We need the last sheet for each of the twelve stator teeth in a servo motor: 600,000 a year. Radii are from the motor's axis.

- The sheet below has a 3 mm square peg, 0.3 mm high, centred at radius 34. It must hold this sheet, and nothing may stand out of the stack's end.
- The rotor is 34 mm across and needs a 0.5 mm gap.
- An insulator with a 5.6 mm wide opening closes round the tooth between radii 18.8 and 33.5.
- The twelve teeth stand 30° apart. They must hold together as a ring before they go into the frame, whose 76 mm bore is shrunk on with 0.1 mm.
- A 3 mm pin in the frame reaches in to radius 37. Any tooth may meet it, centred on its back, and slides past it lengthwise.

The field alternates at up to 333 Hz.

Stamping is the only sensible process for 600,000 sheets, and 0.5 mm M400-50A limits eddy losses at 333 Hz. A window of 2.98 mm square, at radius 34, grips the 3 mm peg by 0.02 mm. The peg rises 0.3 mm into the 0.5 mm sheet, so the stack's end stays flat.

The tooth is 5.6 mm wide and spreads to an 8 mm shoe at the 35 mm bore. The shoe stops at radius 18.65, 0.15 mm short of the insulator. The back lies at radius 38.05, which gives the 0.1 mm of shrink on the diameter.

One yoke edge carries a round rib of 0.8 mm radius, the other a groove 0.03 mm larger in radius. Both are undercut, so teeth slide together lengthwise but cannot pull apart. A groove in the back, 3.1 mm wide and down to radius 36.8, clears the pin by 0.2 mm at its tip.

The part in build123d (millimetres):

```python
"""End lamination. The last sheet of a stack is pierced where the others have their peg."""

import math
from build123d import *

SLIP = 0.03
SHRINK = 0.1  # the stator's interference in a bore held to JS6; the frame grips it up to 124 C at the least
TEETH = 12
STATOR_D = 76
STATOR_BORE = 35
SHEET_T = 0.5
TOOTH_W, SHOE_W, SHOE_TIP, SLOT_IN, SLOT_OUT = 5.6, 8, 17.9, 18.8, 33.5  # radial places along the tooth
LOCK_AT, LOCK_R, LOCK_OUT = 36.3, 0.8, 0.55  # undercut rib and groove in the yoke's edges, which hold the ring shut
BACK_GROOVE = (1.2, 3.1)  # in each tooth's back, for the stator pin: depth, width
PEG = (3, 3)
PEG_GRIP = 0.02
PEG_AT = 34
SHOE_PLAY = 0.15
BASE = (Align.CENTER, Align.CENTER, Align.MIN)


def polar(radius, angle):
    return radius * math.cos(math.radians(angle)), radius * math.sin(math.radians(angle))


def lean(height, draft):
    return height * math.tan(math.radians(draft))


def lamination_outline():
    """One tooth along +X with its piece of yoke; a rib on one edge, a groove in the other."""
    half = 180 / TEETH
    shoe = math.sqrt((STATOR_BORE / 2) ** 2 - (SHOE_W / 2) ** 2)
    rim = polar((STATOR_D + SHRINK) / 2, half)
    with BuildSketch() as outline:
        with BuildLine():
            side = [(shoe, SHOE_W / 2), (SHOE_TIP, SHOE_W / 2), (SLOT_IN - SHOE_PLAY, TOOTH_W / 2), (SLOT_OUT, TOOTH_W / 2), (SLOT_OUT, lean(SLOT_OUT, half)), rim]
            Polyline(*side)
            Polyline(*[(x, -y) for x, y in side])
            ThreePointArc(side[0], (STATOR_BORE / 2, 0), (shoe, -SHOE_W / 2))
            ThreePointArc(rim, ((STATOR_D + SHRINK) / 2, 0), (rim[0], -rim[1]))
        make_face()
        with Locations(Rot(0, 0, half) * Pos(LOCK_AT, LOCK_OUT)):
            Circle(LOCK_R)
        with Locations(Rot(0, 0, -half) * Pos(LOCK_AT, LOCK_OUT)):
            Circle(LOCK_R + SLIP, mode=Mode.SUBTRACT)
        with Locations((STATOR_D / 2, 0)):
            RectangleRounded(2 * BACK_GROOVE[0], BACK_GROOVE[1], SHEET_T / 2, mode=Mode.SUBTRACT)
    return outline.sketch


with BuildPart() as sheet:
    extrude(lamination_outline(), SHEET_T)
    with Locations((PEG_AT, 0)):
        Box(*[side - PEG_GRIP for side in PEG], SHEET_T, align=BASE, mode=Mode.SUBTRACT)

result = sheet.part
```
